This housing half closes a small robot's gearbox and holds its motor. Datum: output axis, z = 0 at the joint with the other half, x toward the motor.

- Output shaft: 5.4 mm, through the end wall; thrust collar face at z = 5.75; load up to 18 N.
- Fixed idler pin: 2 mm at x = 11.25, nominal end z = 7.5, up to 0.5 mm longer; top gear on it ends at z = 4.8.
- Gears: up to 18.7 mm in diameter about x = 0 and x = 11.25.
- Motor: axis x = 20.75, face z = 11.5, can 20.1 mm across 15.1 mm flats, 20 mm long; boss 6.15 x 1.6 mm. Its 5.4 mm pinion hub reaches z = 9.
- Motor retainer: hooks under two shoulders at z = 16.7, either side of the motor along x; openings 4 mm wide, legs out to 12.3 mm from the motor axis; 10 N pull.
- M3 through-screws at (-9, ±8.75).
- Other half: 1.8 mm peg holes at (19.3, ±8.5); 2.2 mm tapping screws at (26, ±5.6), reaching z = 5.
- 12,000 a year.

Gear cover and motor mount have to share one datum, or the motor pinion's centre distance drifts. I mould both as one ABS piece.

The motor's boss fixes that distance. Its seat tapers with the mould's draft and is 6.17 mm where the boss ends, 0.02 mm over size. A neck encloses 11 mm of the can. It is 20.13 x 15.13 mm at the motor's face and opens toward the mouth, so the motor slides in easily and its flats stop it turning. The neck's wall is 0.9 mm at the mouth.

Two lugs on the neck, 3.6 mm wide, reach 13.4 mm from the motor axis, 1.1 mm past the retainer's legs. They are ramped on the motor side and flat beneath; slides in the mould form the undersides.

The idler pin is pressed into a 1.98 mm seat, 2.25 mm deep past its chamfer, with 0.7 mm behind it for a long pin. Two pegs line up the halves, and the screws reach 5 mm into 1.65 mm pilot holes.

The model, in CadQuery:

```python
"""Inner case. Here z = 0 is the other half's outer face; the joint, the brief's z = 0, lies at z = 7.2."""

from math import atan2, cos, degrees, hypot, radians, sin, sqrt, tan
import cadquery as cq

SIDES = (-1, 1)
UP, DOWN = cq.Vector(0, 0, 1), cq.Vector(0, 0, -1)
LEAD_IN = 0.3
M3_CLOSE = 3.2
BOX_HALF, BOX_NOSE, BOX_T, BOX_SPLIT, BOX_WALL = 11.3, 11.6, 14.3, 7.2, 1.2
DRAFT, CORE_DRAFT = 0.5, 0.7
MOUNT_X, MOUNT_Y = -9, 8.75
NOSE_R = BOX_HALF - MOUNT_Y
JOURNAL_BORE, JOURNAL_BOSS, JOURNAL_H = 5.5, 7.8, 1.4
KNOB_D = 4
PIN_PRESS_BORE = 1.98
IDLER_PIN_Z = -1.3
IDLER_PIN_L = 16
IDLER_BOSS_H, IDLER_END_ROOM = 2.2, 0.7  # room for the longest pin of ISO 2338
PEG_X, PEG_Y, PEG_D, PEG_H, PEG_BOSS = 19.3, 8.5, 1.8, 2, 3.8
CASE_SCREW_X = 26
CASE_SCREW_Y = 5.6
CASE_HEAD_BORE = 4.5
CASE_SCREW_PILOT = 1.65
MOTOR_Z, MOTOR_SEAT_D, NECK_H, NECK_HALF_FLATS = 18.7, 8.4, 11, 8.8
MOTOR_SEAT_BORE, NECK_PLAY = 6.07, 0.3  # with their draft, the bore is 6.17 at the end of the motor's boss and the neck 20.13 at its face
LUG_Z, LUG_H, LUG_W, LUG_REACH = 23.9, 2.5, 3.6, 13.4
MODULE = 0.5
MOTOR_TEETH = 8
FIRST_TEETH = 30
SMALL_TEETH = 9
BIG_TEETH = 36
IDLER_X = MODULE * (SMALL_TEETH + BIG_TEETH) / 2
MOTOR_X = IDLER_X + MODULE * (MOTOR_TEETH + FIRST_TEETH) / 2
END_PLAY = 0.15
WHEEL_GAP = 0.45
THRUST_H = 0.3
OUTPUT_WHEEL_H, THIRD_WHEEL_H, SECOND_WHEEL_H, FIRST_WHEEL_H = 4.1, 2.5, 1.2, 1.2
THIRD_PINION_H = THRUST_H + OUTPUT_WHEEL_H + WHEEL_GAP
FIRST_PINION_H = SECOND_WHEEL_H + 2 * WHEEL_GAP - END_PLAY
THIRD_Z = BOX_WALL + END_PLAY
FIRST_Z = THIRD_Z + THIRD_PINION_H + THIRD_WHEEL_H + END_PLAY
MOTOR_D = 20.1
MOTOR_FLATS = 15.1
MOTOR_BOSS = 6.15


def flatted(d, flats, z=0):
    """A round section with two flats that face y."""
    x, y = sqrt(d**2 - flats**2) / 2, flats / 2
    return (
        cq.Workplane(origin=(MOTOR_X, 0, z))
        .moveTo(x, -y)
        .threePointArc((d / 2, 0), (x, y))
        .lineTo(-x, y)
        .threePointArc((-d / 2, 0), (-x, -y))
        .close()
    )


def box_plan(inset=0):
    """The gearbox's outline: square at the nose, round about the motor."""
    nose, half, r = BOX_NOSE - inset, BOX_HALF - inset, NOSE_R - inset
    outline = (
        cq.Workplane()
        .moveTo(MOTOR_X, -half)
        .threePointArc((MOTOR_X + half, 0), (MOTOR_X, half))
        .lineTo(r - nose, half)
        .tangentArcPoint((-nose, half - r), relative=False)
        .lineTo(-nose, r - half)
        .tangentArcPoint((r - nose, -half), relative=False)
        .close()
    )
    return cq.Sketch().face(outline.val())


def gear_room(screw_boss):
    """The room for the gears, between the bosses of screws and pegs."""
    room = box_plan(BOX_WALL)
    corner = cq.Workplane().rect(4 * NOSE_R, 4 * NOSE_R).val()
    corner = corner.fillet2D(NOSE_R, corner.Vertices())
    reach = hypot(CASE_SCREW_X - MOTOR_X, CASE_SCREW_Y)
    for s in SIDES:
        angle = atan2(s * CASE_SCREW_Y, CASE_SCREW_X - MOTOR_X)
        room = (
            room.push([(MOUNT_X - NOSE_R, s * (MOUNT_Y + NOSE_R))])
            .face(corner, mode="s")
            .push([(PEG_X, s * BOX_HALF)])
            .slot(2 * (BOX_HALF - PEG_Y), PEG_BOSS, angle=90, mode="s")
            .push([(MOTOR_X + BOX_HALF * cos(angle), BOX_HALF * sin(angle))])
            .slot(2 * (BOX_HALF - reach), screw_boss, angle=degrees(angle), mode="s")
        )
    return room.reset()


def cored_hole(d, depth, mouth, direction):
    """A moulded hole that is d wide at its far end and opens toward its mouth."""
    return cq.Solid.makeCone(d / 2 + depth * tan(radians(CORE_DRAFT)), d / 2, depth, cq.Vector(*mouth), direction)


def lead_in(d, mouth, direction):
    """A chamfer at the mouth of a hole, which runs on upward or downward."""
    return cq.Solid.makeCone(d / 2 + LEAD_IN, d / 2 - LEAD_IN, 2 * LEAD_IN, cq.Vector(*mouth), direction)


neck_end = MOTOR_Z + NECK_H
idler_boss_z = FIRST_Z + FIRST_PINION_H + FIRST_WHEEL_H + END_PLAY
split = cq.Workplane(origin=(0, 0, BOX_SPLIT))

case = split.placeSketch(box_plan()).extrude(BOX_T - BOX_SPLIT, taper=DRAFT)
case = case.union(flatted(2 * BOX_HALF, 2 * NECK_HALF_FLATS, BOX_SPLIT).extrude(neck_end - BOX_SPLIT, taper=DRAFT))
case = case.cut(
    cq.Workplane(origin=(0, 0, BOX_SPLIT))
    .placeSketch(gear_room(CASE_HEAD_BORE))
    .extrude(BOX_T - BOX_WALL - BOX_SPLIT, taper=DRAFT)
)
neck_d, neck_flats = MOTOR_D + NECK_PLAY, MOTOR_FLATS + NECK_PLAY
narrowing = 2 * (neck_end - BOX_T) * tan(radians(CORE_DRAFT))
case = case.cut(
    cq.Workplane(
        obj=cq.Solid.makeLoft(
            [
                flatted(neck_d, neck_flats, neck_end).val(),
                flatted(neck_d - narrowing, neck_flats - narrowing, BOX_T).val(),
            ]
        )
    )
)

# lugs for the strap, with a ramp
for s in SIDES:
    root, tip = MOTOR_X + s * (BOX_HALF - 0.6), MOTOR_X + s * LUG_REACH
    case = case.union(
        cq.Workplane("XZ")
        .polyline([(root, LUG_Z), (tip, LUG_Z), (tip, LUG_Z + 0.9), (root, LUG_Z + LUG_H + 0.4)])
        .close()
        .extrude(LUG_W / 2, both=True)
    )

case = case.union(cq.Workplane(origin=(0, 0, BOX_T)).circle(JOURNAL_BOSS / 2).extrude(JOURNAL_H))
case = case.cut(cq.Workplane().circle(JOURNAL_BORE / 2).extrude(BOX_T + JOURNAL_H))

# the idler pin's second seat
idler_seat = (IDLER_X, 0, idler_boss_z)
case = case.union(cq.Workplane(origin=idler_seat).circle(KNOB_D / 2).extrude(BOX_T - idler_boss_z))
case = case.union(
    cq.Workplane(obj=cq.Solid.makeCone(KNOB_D / 2, KNOB_D / 2 - 0.08, IDLER_BOSS_H, cq.Vector(IDLER_X, 0, BOX_T), UP))
)
case = case.cut(
    cq.Workplane(origin=idler_seat)
    .circle(PIN_PRESS_BORE / 2)
    .extrude(IDLER_PIN_Z + IDLER_PIN_L + IDLER_END_ROOM - idler_boss_z)
)
case = case.cut(cq.Workplane(obj=lead_in(PIN_PRESS_BORE, idler_seat, UP)))

# the seat for the motor's face and boss
motor_seat = (MOTOR_X, 0, MOTOR_Z)
case = case.union(
    cq.Workplane(
        obj=cq.Solid.makeCone(MOTOR_SEAT_D / 2, MOTOR_SEAT_D / 2 + 0.1, MOTOR_Z - BOX_T, cq.Vector(*motor_seat), DOWN)
    )
)
case = case.cut(cq.Workplane(obj=cored_hole(MOTOR_SEAT_BORE, MOTOR_Z - BOX_T + BOX_WALL, motor_seat, DOWN)))
case = case.cut(cq.Workplane(obj=lead_in(MOTOR_BOSS, motor_seat, DOWN)))

for s in SIDES:
    mount = (MOUNT_X, s * MOUNT_Y, BOX_SPLIT)
    case = case.cut(cq.Workplane(obj=cored_hole(M3_CLOSE, BOX_T - BOX_SPLIT, mount, UP)))
    case = case.union(
        cq.Workplane(origin=(PEG_X, s * PEG_Y, BOX_SPLIT - PEG_H))
        .circle(PEG_D / 2)
        .extrude(PEG_H)
        .faces("<Z")
        .edges()
        .chamfer(0.3)
    )
    screw = (CASE_SCREW_X, s * CASE_SCREW_Y, BOX_SPLIT)
    case = case.cut(cq.Workplane(obj=cored_hole(CASE_SCREW_PILOT, BOX_T - BOX_WALL - BOX_SPLIT, screw, UP)))

result = case
```
